A prosthetic thumb's tip is hard and smooth, and a can slips on it. Give it a gripping surface. The tip is 15 mm wide and 14 mm thick, with corners of 2.5 mm radius.

It has a recess 0.5 mm deep and 24.2 mm long, which starts 17.9 mm from the joint's pin. The recess covers the palm side and runs down both flanks to 3.5 mm behind the tip's centre line. The back stays bare.

The surface must stand proud of the tip. It sees up to 20 N on the palm side, sweat and daily wear, and the clinic should be able to renew it. There are 30 thumbs a year.

Grip comes from friction, so this is a strip of chloroprene rubber, wrapped over the palm side and both flanks and glued into the recess. It is cut from flat sheet with a knife and a steel rule, not with a laser, under which chloroprene gives off toxic, corrosive hydrogen chloride. Cutting from sheet needs no mould, and a worn strip can be peeled off and replaced.

The sheet is 1 mm thick: half of it sits in the recess, whose edges keep the strip from being pushed along the thumb, and half stands proud to touch the object first.

The strip is 24 mm long, which leaves 0.1 mm at each end. Wrapped round the corners and down to the recess's edges, it takes a blank about 34 mm wide. Covering the flanks gives the glue more area than the palm side alone, and lets the thumb's sides grip too.

CAD program (build123d, mm):

```python
"""Long band, as wrapped on the thumb's tip.

X runs along the thumb from the strip's end nearest the joint, 18 mm from the joint's pin; Y = Z = 0 is the tip's centre line, and Z points to the palm side.
"""

from build123d import *

FINGER_W, FINGER_T, FINGER_R = 15, 14, 2.5
BAND_T, BAND_SINK, BAND_END = 1, 0.5, -3.5
LONG_BAND = 24
CUT = Mode.SUBTRACT


def patch(x0, x1, y0, y1, mode=Mode.ADD):
    with Locations(((x0 + x1) / 2, (y0 + y1) / 2)):
        Rectangle(abs(x1 - x0), abs(y1 - y0), mode=mode)


def band_section(outside):
    with BuildSketch(Plane.YZ) as section:
        RectangleRounded(FINGER_W + 2 * outside, FINGER_T + 2 * outside, FINGER_R + outside)
        RectangleRounded(FINGER_W - 2 * BAND_SINK, FINGER_T - 2 * BAND_SINK, FINGER_R - BAND_SINK, mode=CUT)
        patch(-FINGER_W, FINGER_W, -FINGER_T, BAND_END, CUT)
    return section.sketch


length = LONG_BAND

with BuildPart() as band:
    extrude(band_section(BAND_T - BAND_SINK), amount=length, dir=(1, 0, 0))

result = band.part
```
